This is the resistance element of a flat plate heater in a laboratory hotplate stirrer. A magnet below the heater turns a bar above it, so every millimetre of heater thickness weakens the drive.

Requirements, with the plate's centre as datum:
- Give 1,000 W at 230 V, within 5%.
- Spread the heat over the area under a 150 mm vessel and out towards the plate's corners.
- Lie between two flat insulating sheets, 173.5 mm square, and stay at least 6 mm inside their edges.
- Take two steel terminals with legs at (±5.5, 72) mm. Their welded feet are 7 mm wide and run back to y = 80 mm. The joints must stay cooler than the heated track.
- Work at up to 590 °C for hours at a time.
- Supply: 20,000 a year.

At 230 V, 1,000 W calls for 230² / 1,000 = 53 ohms. I get it from FeCrAl foil only 0.05 mm thick, which adds almost nothing to the magnet's gap and withstands 590 °C in air.

The track is 3 mm wide and 5.7 m long: 1.4e-6 × 5.7 / 0.15e-6 = 53 ohms. It runs in 36 legs at 4.5 mm pitch, with 1.5 mm between them, and covers about 160 × 161 mm. That leaves 6.2 mm or more to the edges of the sheets.

Each end widens to a 10 mm square land for the terminal. At over three times the track's width, the same current makes only about (3 / 10)² = 9% of the heat per unit area. Six legs in the middle stop short of the lands, as at full length they would run into them.

The foil is photo-etched on a peelable carrier film. Blanking so thin a foil would take a die with a clearance of a few microns along some 11 m of edge, and the waste between the legs would be too limp to hold the track. The film carries the track until it is fixed to its insulating sheet, and is then peeled off.

The model, in CadQuery:

```python
"""Heater foil. The track ends in two wide, cool lands, to which the terminals are spot-welded."""

import cadquery as cq

FOIL_T, TRACK, LEGS, LEG_PITCH, FOIL_Y, COLD_END = 0.05, 3, 36, 4.5, (-79, 57, 74, 79), 10  # 5.7 m of FeCrAl make 53 ohms
TERMINAL_W = 7
LEAD_X = 5.5


def foil_track():
    """The heating track's middle line, from one terminal round the meander to the other."""
    front, short, long, rear = FOIL_Y
    xs = [(k - (LEGS - 1) / 2) * LEG_PITCH for k in range(LEGS)]
    track = [(-LEAD_X, rear), (xs[0], rear)]
    for k, (a, b) in enumerate(zip(xs, xs[1:])):
        y = front if k % 2 == 0 else short if abs(a + b) < 6 * LEG_PITCH else long
        track += [(a, y), (b, y)]
    return track + [(xs[-1], rear), (LEAD_X, rear)]


COLD_ENDS = [(side * (LEAD_X + (COLD_END - TERMINAL_W) / 2), FOIL_Y[-1] + (TRACK - COLD_END) / 2) for side in (-1, 1)]

track = foil_track()
foil = cq.Workplane("XY").pushPoints(COLD_ENDS).rect(COLD_END, COLD_END).extrude(FOIL_T)
for (x0, y0), (x1, y1) in zip(track, track[1:]):
    foil = foil.union(
        cq.Workplane("XY")
        .center((x0 + x1) / 2, (y0 + y1) / 2)
        .rect(abs(x1 - x0) + TRACK, abs(y1 - y0) + TRACK)
        .extrude(FOIL_T)
    )

result = foil
```
